- Keeps four lead batteries in place on a cleaning machine's steel main plate, and off the steel.
- Datum: middle of the battery group, on the plate's top; x along the machine, y across.
- Each battery: 260 mm along x, 180 mm across, 275 mm high, 33.75 kg. Their centres lie at x ±132, y ±96.
- Two M8 tie rods rise from the plate at x ±224, y 0, between the batteries. They hold a clamping bar on top.
- Side walls of the body stand at y ±200. A tank stands behind, at x 281.
- The batteries go in and out from above.
- Damp, with some acid possible.
- Quantity: 600 a year.

The clamping bar holds the weight down, so the tray only has to locate the blocks and separate them from the plate. HDPE resists acid and doesn't conduct. One sheet is vacuum formed over a simple tool, then trimmed and drilled, which suits 600 a year.

The base is 540 × 388 mm. That leaves about 5 mm round the group, enough to lower a 34 kg block without jamming. The sides are 70 mm high, a quarter of the battery's height, and hold the blocks' feet. They lean out by 3° to leave the tool, and also guide the blocks in. At the rim the tray is 395 mm wide, 2.3 mm from each side wall.

The wall is 3.5 mm. Corners are rounded, 16 mm in plan and 7 mm at the floor, since the sheet thins most where it is drawn into a sharp corner. Two 10 mm holes pass the tie rods.

The model, in CadQuery:

```python
"""Battery tray. The brief's datum lies at x 654, y 0, z 350 here."""

import cadquery as cq

FRAME_TOP = 350
TIE_RODS = [(x, 0) for x in (430, 878)]

TRAY_WALL = 3.5
TRAY_H = 70
TRAY_DRAFT = 3


def tray_form(inset, height):
    """The battery tray as a solid of that height."""
    draw_in = inset * 0.95
    outline = (
        cq.Sketch()
        .rect(540 - 2 * draw_in, 388 - 2 * draw_in)
        .vertices()
        .fillet(16 - draw_in)
        .reset()
    )
    return (
        cq.Workplane("XY", origin=(654, 0, FRAME_TOP + inset))
        .placeSketch(outline)
        .extrude(height - inset, taper=-TRAY_DRAFT)
        .faces("<Z")
        .edges()
        .fillet(7 - inset)
    )


outside, room = tray_form(0, TRAY_H), tray_form(TRAY_WALL, TRAY_H + 10)

result = (
    outside.cut(room)
    .copyWorkplane(cq.Workplane("XY", origin=(0, 0, FRAME_TOP + TRAY_WALL)))
    .pushPoints(TIE_RODS)
    .hole(10, 6)
)
```
